The centre pedestal of a turntable is a steel drum of 250 mm outside radius, standing on the pit floor, with a 19 mm flange on top whose underside is 387 mm above the floor and whose rim is at 325 mm radius. Twelve stiffeners, one every 30 degrees, must support the flange's overhang and pass load to the floor outside the drum, which has 100 mm wide hand openings in some of the bays between them. When a cart brakes, the pedestal tips and one stiffener may take 21 kN downward; 720 are needed a year, for a damp pit.

Everything this stiffener touches is straight: drum wall, flange underside and floor. So it is a plain rectangle, 75 mm wide and 387 mm high, which fills the step from drum to flange rim. It nests on the sheet with almost no waste.

I take 12.7 mm S235 plate. Over 75 x 12.7 mm, 21 kN is 22 MPa. The free edge stands out by only 5.9 times the thickness, so it won't buckle before it yields.

The lower edge presses on the floor with the same 22 MPa, and there concrete is the weaker side. C25/30 is good for about 17 MPa, and for up to three times that under so small an area well inside a thick slab. This counts on contact along the whole edge, so the pedestal must be bedded in non-shrink grout, not stood on the bare floor.

Laser cutting gives a square edge that meets the drum closely: across 12.7 mm the drum's curve falls away by less than 0.1 mm, and a fillet weld on each side covers that. The part needs no holes, bends or machining, and is painted with the welded pedestal.

CAD program (OpenSCAD, mm):

```openscad
// Pedestal rib, drawn lying flat: x runs outward from the drum and y up from the floor. The origin is in the middle of the lower edge.

$fn = 96;

T10 = 9.53;
T13 = 12.7;
T16 = 15.88;
T19 = 19.05;
RAIL_H = 38.1;
SOLE_T = 38.1;
TRACK_Z = SOLE_T + RAIL_H;
DECK_Z = TRACK_Z + 750;
PLATE_Z = DECK_Z - T10;
WEB_H = 272;
WEB_Z = PLATE_Z - WEB_H;
FRAME_Z = WEB_Z - T16;
PIVOT_DROP = 86;
HOUSING_MIDDLE = 8;
KINGPIN_Z = FRAME_Z - T19;
PIVOT_Z = KINGPIN_Z - PIVOT_DROP;
DRUM_R = 250;
PEDESTAL_R = 325;
PEDESTAL_H = PIVOT_Z - HOUSING_MIDDLE - T10;
DRUM_H = PEDESTAL_H - T19;
length = PEDESTAL_R - DRUM_R;
height = DRUM_H;
thickness = T13;

translate([-length / 2, 0, 0])
    cube([length, height, thickness]);
```
